Some buyers of a plate stacker add a barcode scanner at its right rear. Every machine carries the mount for it. Measure outward from the side plate's outer face, and rearward and up from the first hole.

- The side plate is 2.5 mm thick and has two 3.4 mm holes, at 0 and 20 mm rearward.
- From 39 mm rearward, the rear plate and cover stand out up to 3.5 mm.
- The housing's rim lies 10 mm below the holes. A dock plate's underside lies 12 mm above them, and its rear end 38 mm rearward.
- The scanner sits at a height of 10 mm. Two M4 screws hold it from above, 7.9 mm out, at 45 and 60 mm rearward.
- Allow a 20 N knock on the scanner.
- It is in sight on a laboratory bench; 400 a year.

A single bar, 75 x 19.7 x 12 mm, milled from 6061 and anodised, reaches from the side plate's holes to the scanner. A bent bracket would need nuts for the upright M4 screws; a solid bar takes their threads directly, 9 mm deep.

A step 3.8 mm deep clears the rear cover by 0.3 mm and leaves 8.2 mm of metal. The M4 threads run down its middle with 2.1 mm on each side. The bar fills the height between rim and dock plate, less 0.3 mm below and 2 mm above.

The M3 screws come from inside the side plate, so none shows. A 20 N knock outward at the rear scanner screw pulls with about 43 N on the nearer of them, and puts about 2 MPa on the bar at its step. The same knock downward puts about 60 N across that screw, which is still light for an M3.

The part in CadQuery (millimetres):

```python
"""Scanner mount. x runs outward, y rearward and z up. The side plate's outer face is at x = 82, and the first hole at y = 222, z = 140."""

import cadquery as cq

HALF_W = 82
RIM_Z = 130
BRIDGE_W = 79.5
CHEEK_T = 2.5
CHEEK_Z = RIM_Z + 0.3
MOUNT_X, MOUNT_Y, MOUNT_TOP, SCANNER_Y = 94, (213, 288), 150, (267, 282)
COVER_W = 85.5
REAR_Y = 261

SCREW_D, SCREW_LENGTH = 3, 8
MOUNT_SCREWS = [(y, 140) for y in (222, 242)]


def block(x0, x1, y0, y1, z0, z1):
    return cq.Workplane("XY", origin=(x0, y0, z0)).box(x1 - x0, y1 - y0, z1 - z0, centered=False)


screw_holes = (
    cq.Workplane("YZ", origin=(BRIDGE_W + CHEEK_T, 0, 0))
    .pushPoints(MOUNT_SCREWS)
    .circle(SCREW_D / 2)
    .extrude(SCREW_LENGTH - CHEEK_T + 2.5)
)

# for the optional barcode scanner, behind the dock plate
scanner_holes = (
    cq.Workplane("XY", origin=(0, 0, MOUNT_TOP))
    .pushPoints([(MOUNT_X - 4.1, y) for y in SCANNER_Y])
    .circle(4 / 2)
    .extrude(-9)
)

mount = (
    block(HALF_W, MOUNT_X, *MOUNT_Y, CHEEK_Z, MOUNT_TOP)
    .cut(block(HALF_W, COVER_W + 0.3, REAR_Y - 0.3, MOUNT_Y[1], CHEEK_Z, MOUNT_TOP))
    .cut(screw_holes)
    .cut(scanner_holes)
)

result = mount
```
